A grinding spindle at 1450 rpm runs in greased bearings just behind a wheel flooded with 40 l/min of coolant, and this cap must clamp the front bearings and keep the coolant out. Measured forward from the cartridge's front face, the bearings' outer ring lies 10 inside a 110 bore; a lock nut of 92 stands out 8; the shaft is 65 in diameter from 9 to 24, and tapers 1:5 from there; and the turning wheel hub begins at 25, with a recess of 85, 6 deep, round the shaft. The cartridge has six M5 threads on a 121 circle, two of them level with the axis, a 65 × 85 × 8 lip seal is to be used, and 60 caps are made a year.

Two jobs meet in one ring, so I turn it from hollow C45 bar, with pilot, seal seat and chamber in one chucking to keep the seal true to the shaft.

The spigot is 10.6 long for a depth of 10. The flange therefore stands 0.6 off the cartridge, and the screws press on the bearing ring and not on the face. Inside, 101 clears the lock nut by 4.5.

Coolant meets three barriers. First, an 84 snout stands in the hub's recess with 0.5 round it and 1 in front. Next comes a chamber of 76, 5 wide, with a 4 mm drain straight down. Last is the lip seal, fitted from behind. The bore in front of the chamber is 65.5, just clear of the shaft.

The 0.6 gap under the flange leads round all three. Behind it only the spigot's fit, 0.025 a side, keeps coolant from the bearings, and that is no seal. So a 2 mm bead of silicone sealant is laid round the spigot, against the flange, and the cap is screwed down while it is wet, so that the spigot still seats on the bearing ring. Squeezed to 0.6, the bead spreads about 5 wide. The screw holes begin 2.75 from the spigot, so it also stops what runs down them. The silicone is a neutral-cure one, which doesn't rust the steel, and it cures before the coolant is turned on.

The hub turns 1 mm away, so the screw heads are sunk 10 deep. The drain lies midway between two of them.

CAD program (OpenSCAD, mm):

```openscad
// Front cap. z runs forward along the spindle's axis and y points up; the cartridge's front face lies at z = 22.

$fn = 180;
eps = 0.01;

NIP = 0.6;  // under the flange of each bearing cap, so that its spigot clamps the outer rings

FRONT_CAP_SUNK = 10;
QUILL_FLANGE = 22;
FRONT_SEAT = -48;
BEARING_WIDTH = 20;
SPACER = 20;
STACK = 2 * BEARING_WIDTH + SPACER;
TAPER_D = 65;
NOSE_SEAL = [TAPER_D, 85, 8];  // inner diameter, outer diameter, width
NOSE_SEAL_Z = 32;
CAP_FACE = 46;
SNOUT_D = 84;
SNOUT_END = 52;
CAP_D = 136;
CAP_CHAMBER = [76, NOSE_SEAL_Z + NOSE_SEAL[2], CAP_FACE - 1];  // diameter, z from, z to
CAP_DRAIN_D = 4;

// M5 cap screws
SCREW_CIRCLE = 121;
SCREW_COUNT = 6;
SCREW_SEAT_Z = QUILL_FLANGE + 14;
SCREW_GRIP = 14;
CLEARANCE = 5.5;
SOCKET_HEAD = 8.5;

ring = FRONT_SEAT + STACK;
eye = TAPER_D + 0.5;

module bore(d, z0, z1) {
    translate([0, 0, z0]) cylinder(d = d, h = z1 - z0);
}

// Revolves corners [diameter, z] about z.
module turned(corners) {
    rotate_extrude() polygon([for (c = corners) [c[0] / 2, c[1]]]);
}

module drain() {
    translate([0, -CAP_D / 2 - eps, (CAP_CHAMBER[1] + CAP_CHAMBER[2]) / 2])
        rotate([-90, 0, 0])
            cylinder(d = CAP_DRAIN_D, h = (CAP_D - CAP_CHAMBER[0]) / 2 + 1 + eps);
}

module clear_holes(sunk) {
    for (k = [0 : SCREW_COUNT - 1])
        rotate([0, 0, 360 * k / SCREW_COUNT])
            translate([SCREW_CIRCLE / 2, 0, SCREW_SEAT_Z]) {
                bore(CLEARANCE, -SCREW_GRIP, eps);
                bore(SOCKET_HEAD + 2, 0, sunk + eps);
            }
}

difference() {
    turned([
        [101, ring], [109.95, ring],
        [109.95, QUILL_FLANGE + NIP], [CAP_D, QUILL_FLANGE + NIP],  // at fitting, a 2 mm bead of silicone round the spigot seals the gap under this face
        [CAP_D, CAP_FACE], [SNOUT_D, CAP_FACE],
        [SNOUT_D, SNOUT_END], [eye, SNOUT_END],
        [eye, NOSE_SEAL_Z], [101, NOSE_SEAL_Z]
    ]);
    bore(NOSE_SEAL[1], NOSE_SEAL_Z - eps, NOSE_SEAL_Z + NOSE_SEAL[2]);  // lip seal DIN 3760
    bore(CAP_CHAMBER[0], CAP_CHAMBER[1] - eps, CAP_CHAMBER[2]);
    drain();
    clear_holes(sunk = FRONT_CAP_SUNK);
}
```
